On top of a camera drone a slim mast lifts a 22 g compass unit about 180 mm, and this part carries the mast's foot above the flight controller. Taking the mast axis as centre, it rests on four M3 threaded posts at the corners of a 45 mm square, and the foot has a 27 mm flange with three M3 threads on a 10 mm radius, open to screws from below. A 3 g landing may act sideways on the compass unit; mass at this height should be small, and we need 60 a year.

The sideways load is 0.022 kg x 3 x 9.81 = 0.65 N, and 180 mm up it makes about 120 N mm. That is small, so the work is in removing metal without losing the straight paths from the foot to the posts.

I use a disc of 2 mm 6061-T6, 74 mm across, cut by laser and anodised. Four slots, 28 x 14 mm, are set round the centre between the posts. They leave four diagonal spokes about 11.5 mm wide at their narrowest, each leading to a post, and a rim at least 4 mm wide. The slots take away about 7.5 g, a third of the disc.

If one spoke took the whole moment, the stress would be 120 / (11.5 x 2² / 6) = 16 MPa. The slots start 18 mm from the centre, so the 27 mm flange rests on unbroken metal.

The model, in FreeCAD:

```python
"""Deck."""

from math import cos, radians, sin
import FreeCAD as App
import Part
from FreeCAD import Vector


def polar(radius, angle):
    return radius * cos(radians(angle)), radius * sin(radians(angle))


PLATE = 2
M3_CLEAR = 3.4
STACK = 45
DECK_D = 74
FOOT_BOLT_R = 10


def square(pitch):
    return [(sx * pitch / 2, sy * pitch / 2) for sx in (1, -1) for sy in (1, -1)]


def bolt_circle(radius, count=4, start=45):
    return [polar(radius, start + 360 * k / count) for k in range(count)]


def slot(x, length, width):
    """Slot along y, centred at (x, 0), as thick as the plate."""
    r = width / 2
    h = length / 2 - r
    a, b = Vector(x + r, -h, 0), Vector(x + r, h, 0)
    c, d = Vector(x - r, h, 0), Vector(x - r, -h, 0)
    wire = Part.Wire([
        Part.LineSegment(a, b).toShape(),
        Part.Arc(b, Vector(x, h + r, 0), c).toShape(),
        Part.LineSegment(c, d).toShape(),
        Part.Arc(d, Vector(x, -h - r, 0), a).toShape(),
    ])
    return Part.Face(wire).extrude(Vector(0, 0, PLATE))


deck = Part.makeCylinder(DECK_D / 2, PLATE)
holes = [
    Part.makeCylinder(M3_CLEAR / 2, PLATE, Vector(x, y, 0))
    for x, y in square(STACK) + bolt_circle(FOOT_BOLT_R, 3, 90)
]
slots = [
    slot(25, 28, 14).rotated(Vector(0, 0, 0), Vector(0, 0, 1), 90 * k)
    for k in range(4)
]
deck = deck.cut(holes + slots)

result = deck
Part.show(result)
```
